A pilot-operated gas valve needs a flexible wall that carries its main disc through 2.5 mm of lift and parts the inlet gas below from the pilot room above. Taking the valve body's flat face as zero, the rim is held in a bonnet recess 46.4 mm across and 0.8 mm high, above an O-ring of 41 mm mean diameter; inside 35 mm it is free, with 3.5 mm of height before the bonnet narrows, and its middle lies between two 27 mm metal plates, 0.8 mm apart round an 8 mm collar, with a 1.5 mm bleed tube 11.9 mm off the axis. It meets nitrogen or clean dry air at 0 to 52 °C, must let the valve open at 0.05 MPa and bear 1 MPa from below, and is made 1,500 times a year.

This wall must move easily at 0.05 MPa and still hold 1 MPa. Nitrile rubber is transfer moulded onto a ply of nylon fabric: the rubber seals and bends, and the fabric takes the tension.

The sheet is 1 mm thick. Rim and middle are each clamped in a 0.8 mm gap, so both are squeezed by 20%, which holds them and seals the room above.

All the movement happens in one upward fold, 3.8 mm wide and 2.5 mm high, which fits the 4 mm between the plates and the 35 mm opening. Its midline is 4.6 mm long over a span of 2.8 mm. At full lift the straight distance is √(2.8² + 2.5²) = 3.8 mm, so the fold unrolls without stretching. Pressure from below acts on its hollow side and keeps it in tension, about 1 MPa × 0.9 mm / 1 mm = 0.9 MPa as moulded. At full lift it is more: the 5.8 mm of midline between the clamped edges then spans √(4² + 2.5²) = 4.7 mm, in an arc of 2.7 mm radius, 2.2 mm on its hollow side. That gives 1 MPa × 2.2 mm / 1 mm = 2.2 MPa, or 2.2 N per mm of width, where a light nylon cloth bears about 10 N/mm.

A 1.5 mm hole fits closely round the bleed tube.

The model, in FreeCAD:

```python
"""Valve diaphragm."""

import math

import FreeCAD as App
import Part
from FreeCAD import Vector

MEMBRANE_D = 46
MEMBRANE_T = 1
FOLD_R = 15.5
FOLD_W = 3.8
FOLD_H = 2.5
COLLAR_D = 8
BLEED_TUBE_D = 1.5
BLEED_AT = App.Rotation(Vector(0, 0, 1), 135).multVec(Vector(11.9, 0, 0))

outer_r = FOLD_W / 2
inner_r = outer_r - MEMBRANE_T
arc_z = FOLD_H - outer_r  # centre height of both fold arcs
# half width of the fold where it meets the top of the membrane
fold_dx = math.sqrt(outer_r**2 - (MEMBRANE_T - arc_z) ** 2)

# Half section in the XZ plane
a = Vector(COLLAR_D / 2, 0, 0)
b = Vector(FOLD_R - inner_r, 0, 0)
c = Vector(FOLD_R - inner_r, 0, arc_z)
d = Vector(FOLD_R + inner_r, 0, arc_z)
e = Vector(FOLD_R + inner_r, 0, 0)
f = Vector(MEMBRANE_D / 2, 0, 0)
g = Vector(MEMBRANE_D / 2, 0, MEMBRANE_T)
h = Vector(FOLD_R + fold_dx, 0, MEMBRANE_T)
i = Vector(FOLD_R - fold_dx, 0, MEMBRANE_T)
j = Vector(COLLAR_D / 2, 0, MEMBRANE_T)

profile = Part.Wire([
    Part.LineSegment(a, b).toShape(),
    Part.LineSegment(b, c).toShape(),
    Part.Arc(c, Vector(FOLD_R, 0, FOLD_H - MEMBRANE_T), d).toShape(),
    Part.LineSegment(d, e).toShape(),
    Part.LineSegment(e, f).toShape(),
    Part.LineSegment(f, g).toShape(),
    Part.LineSegment(g, h).toShape(),
    Part.Arc(h, Vector(FOLD_R, 0, FOLD_H), i).toShape(),
    Part.LineSegment(i, j).toShape(),
    Part.LineSegment(j, a).toShape(),
])
membrane = Part.Face(profile).revolve(Vector(0, 0, 0), Vector(0, 0, 1), 360)

bleed = Part.makeCylinder(
    BLEED_TUBE_D / 2, 3 * MEMBRANE_T, BLEED_AT - Vector(0, 0, MEMBRANE_T)
)

result = membrane.cut(bleed)
Part.show(result)
```
